Two of these, one on each flank, let a crane with a single hook lift a 45.2 kg motor by slings that lean inward by up to 30 degrees from vertical, so each takes 222 N upward and 128 N inward. It is held to a flat vertical face by two M8 screws, 62 mm apart on a level line; the face ends 12 mm above that line with a 1.5 mm rounded edge, and the body falls away behind it. Crane hooks up to 20 mm thick must pass through, and 12,000 are needed a year.

The inward pull decides the thickness, because it bends the plate over the edge of the face. The hook bears at the top of the eye, 73.5 mm above the screws and 63 mm above where the support ends. That makes 128 x 63 = 8.1 N m on a section 50 x 5 mm, or 39 MPa. S235 yields at 235 MPa, so a flat 5 mm plate is enough and needs no bend or rib.

It is pierced and blanked in one die, then tumbled and painted. The foot is 84 mm wide to take both screws and only 19 mm high. From it rises a 50 mm stem, with 8 mm radii at its root where the bending is greatest.

The eye is 26 mm across, centred 60.5 mm up, with 12 mm of steel on each side and above. The top corners are cut off, which keeps them from catching hands and slings.

The part in build123d (millimetres):

```python
"""Lifting plate."""

from build123d import *

CLEAR = {3: 3.4, 4: 4.5, 5: 5.5, 8: 9}
LIFT_T = 5
LIFT_SPAN = 62
LIFT_FOOT_L, LIFT_FOOT_H, LIFT_STEM, LIFT_TOP = 84, 19, 50, 85.5
LIFT_EYE_D, LIFT_EYE_AT, LIFT_CORNER, LIFT_ROOT = 26, 60.5, 10, 8


def outline(points, plane=Plane.XY):
    """A sketch through points (x, y), or (x, y, radius) where the corner is rounded."""
    with BuildSketch(plane) as sketch:
        with BuildLine():
            Polyline(*[p[:2] for p in points], close=True)
        make_face()
        for x, y, radius in (p for p in points if len(p) == 3):
            fillet(sketch.vertices().sort_by_distance((x, y, 0))[0], radius)
    return sketch.sketch


def mirrored(half):
    """An outline that is symmetric about x, from its half on one side of x."""
    return half + [(p[0], -p[1], *p[2:]) for p in reversed(half)]


LIFT = [(y, x, *r) for x, y, *r in mirrored([(-LIFT_FOOT_H / 2, LIFT_FOOT_L / 2, 3), (LIFT_FOOT_H / 2, LIFT_FOOT_L / 2, 3), (LIFT_FOOT_H / 2, LIFT_STEM / 2, LIFT_ROOT),
                                             (LIFT_TOP - LIFT_CORNER, LIFT_STEM / 2, 3), (LIFT_TOP, LIFT_STEM / 2 - LIFT_CORNER, 3)])]

with BuildPart() as plate:
    extrude(outline(LIFT), amount=LIFT_T, dir=(0, 0, 1))
    with Locations((0, LIFT_EYE_AT)):
        Hole(LIFT_EYE_D / 2)
    with GridLocations(LIFT_SPAN, 1, 2, 1):
        Hole(CLEAR[8] / 2)

result = plate.part
```
